A quadcopter's nose camera hangs between two fixed fins and tilts. One of these parts on the outside of each fin carries it and stops its tilt. Datum: tilt axis and the fin's outer face.

- The fin is about 1.8 mm thick. It has a 2.9 mm hole on the axis, a 2.05 mm hole 3.7 mm above it, and a 1.1 mm pilot hole 8.4 mm above it. There a boss behind the fin makes it 4.4 mm thick, for a 1.4 x 5 mm self-tapping screw.
- The camera's side lies 2.1 mm behind the outer face. It has a 3.0 mm bearing socket on the axis and a 2.15 mm wide curved groove at 3.7 mm radius, both 1.5 mm deep.
- At the ends of the groove the drive pushes with 0.021 N m.
- The body's roof is 10 mm above the axis. Behind the axis it curves down, at 10 mm radius about it.
- It goes on from outside, after the camera is held in place, and can be seen.
- Yearly need: 200,000.

Both pins can belong to the cover that hides them, so one ABS moulding and one screw hold each side of the camera.

The pins are 2.8 and 1.9 mm thick and 3.5 mm long. They pass through the fin and enter the camera by 1.4 mm. At the end of the tilt the drive puts 0.021 N m / 3.7 mm = 5.7 N on the thin one. The fin's hole leaves it 0.075 mm of play on each side, and it bends less than that, so at worst it is free from the pod's face to the load: 2.1 + 0.7 = 2.8 mm. That makes 5.7 N x 2.8 mm / 0.67 mm³ = 24 MPa, and ABS yields at about 40 MPa. Their tips are chamfered to find the holes.

Outside I give the part a stepped round shape, 11 mm across and 6.2 mm deep. It is hollow with 1 mm walls. Inside, the pins continue as posts up to the outer wall, joined by a rib, so they don't hang on a thin skin. If the thick pin's post were solid, it would put 2.9 mm of plastic behind a 1 mm wall, and leave a sink mark on the face that is seen. So this pin has a 1.5 mm core hole from its tip, 8.7 mm deep, which ends 1 mm under that face. The hole leaves it a section modulus of 1.9 mm³, nearly three times the thin pin's. The post's wall and the rib are 0.7 mm thick where they meet the face's wall. They, and the thin pin's solid post behind the step, may leave fainter marks, to be judged on the first mouldings.

A flat fork, 1.15 mm thick, reaches up to the pilot hole and ends at 9.75 mm, under the roof. A square rear corner, 2.2 mm off the middle, would lie 9.995 mm from the axis, where the roof curves down at 10 mm: too close for two mouldings. So the fork's two upper outer corners are rounded to 1 mm, which leaves 0.17 mm. Its screw keeps the pod from coming off; the pins do the locating.

The model, in build123d:

```python
"""Camera pod. Along z from the face that lies on the fin; its pins pass the fin and carry the camera."""

import math
from collections import namedtuple
from build123d import *

THIN = 1.0  # wall thickness
DRAFT = 0.7
Tapper = namedtuple("Tapper", "d pilot clear well boss head head_h")
SMALL = Tapper(1.4, 1.1, 1.6, 3.1, 3.2, 2.7, 1.15)  # self-tapping screws for covers and boards, and their holes and bosses
CAMERA_HALF = 11.2
NICHE_R = 10.0  # room for the camera under the nose
FIN_Y, FIN_T, FIN_R, FIN_DRAFT = 11.5, 1.7, 4.7, 0.55
SIDE_POD_R, SIDE_POD_W, SIDE_CAP_R, SIDE_CAP_W = 5.5, 3.8, 4.2, 2.4
TRUNNION_D, STOP_PIN_D, STOP_R, PIN_DEPTH = 2.8, 1.9, 3.7, 1.4
TRUNNION_BORE, BORE_DRAFT = 1.5, 0.5  # a core hole, so that the thick pin's post leaves no deep sink mark
FORK_R, FORK_W, FORK_T, FORK_CORNER = 8.4, 4.4, 1.15, 1.0  # a screw through its fork holds each side pod; its corners clear the curved roof
SIDE_POD_Y = FIN_Y + FIN_T + (FORK_R + FIN_R) * math.tan(math.radians(FIN_DRAFT))


def tan(degrees):
    return math.tan(math.radians(degrees))


def stack(*wires):
    """A solid with straight sides through level outlines."""
    return Solid.make_loft(list(wires), ruled=True)


def pin(x, y, root, tip, d, draft=DRAFT):
    """An upright boss, or the core pin of a hole: d at its tip, and wider toward its root."""
    plane = Plane((x, y, root), z_dir=(0, 0, tip - root))
    return Solid.make_cone(d / 2 + abs(tip - root) * tan(draft), d / 2, abs(tip - root), plane)


def oblong(x0, x1, y0, y1, z, grow=0.0, r=0.0):
    (x0, x1), (y0, y1) = sorted((x0, x1)), sorted((y0, y1))
    wire = Wire.make_polygon([(x0 - grow, y0 - grow, z), (x1 + grow, y0 - grow, z), (x1 + grow, y1 + grow, z), (x0 - grow, y1 + grow, z)])
    return Face(wire).fillet_2d(r + grow, wire.vertices()).outer_wire() if r else wire


def rib(x0, x1, y0, y1, root, tip, r=0.0, draft=DRAFT):
    """An upright rib, or the core of a pocket: these sizes at its tip, and wider toward its root."""
    return stack(oblong(x0, x1, y0, y1, root, abs(tip - root) * tan(draft), r), oblong(x0, x1, y0, y1, tip, 0, r))


def rod(start, direction, d, length):
    return Solid.make_cylinder(d / 2, length, Plane(start, z_dir=direction))


top, pin_l = SIDE_POD_W + SIDE_CAP_W, SIDE_POD_Y - CAMERA_HALF + PIN_DEPTH
with BuildPart() as side_pod:
    with BuildSketch(Plane.XZ) as section:
        Polygon((0, top - THIN), (SIDE_CAP_R - THIN - 0.1, top - THIN), (SIDE_CAP_R - THIN, SIDE_POD_W - THIN), (SIDE_POD_R - THIN - 0.05, SIDE_POD_W - THIN), (SIDE_POD_R - THIN, 0), (SIDE_POD_R, 0),
                (SIDE_POD_R - 0.06, SIDE_POD_W), (SIDE_CAP_R, SIDE_POD_W), (SIDE_CAP_R - 0.06, top), (0, top), align=None)
        fillet([v for v in section.vertices() if v.Y > 1 and v.X > SIDE_POD_R - 0.1 or v.Y > top - 0.1 and v.X > 1], 0.6)
    revolve(axis=Axis.Z)
    # fork, trunnion and stop pin
    with BuildSketch() as fork:
        with Locations((0, SIDE_POD_R - THIN + 0.1)):
            Rectangle(FORK_W, NICHE_R - SIDE_POD_R + THIN - 0.35, align=(Align.CENTER, Align.MIN))
        fillet(fork.vertices().group_by(Axis.Y)[-1], FORK_CORNER)
        with Locations((0, FORK_R + 1)):
            SlotCenterToCenter(2, SMALL.clear, rotation=90, mode=Mode.SUBTRACT)
    extrude(amount=FORK_T)
    add([pin(0, 0, top - 0.5, 0, TRUNNION_D), pin(0, STOP_R, SIDE_POD_W - 0.5, 0, STOP_PIN_D + 0.2), rib(-0.3, 0.3, 0, STOP_R + 0.2, top - 0.5, 1)])
    for y, d in ((0, TRUNNION_D), (STOP_R, STOP_PIN_D)):
        add([rod((0, y, 0), (0, 0, -1), d, pin_l - 0.3), pin(0, y, 0.3 - pin_l, -pin_l, d - 0.6, 45)])
    # core hole of the trunnion, from its tip to one wall under the outer face
    add(pin(0, 0, -pin_l - 1, top - THIN, TRUNNION_BORE, BORE_DRAFT), mode=Mode.SUBTRACT)

result = side_pod.part
```
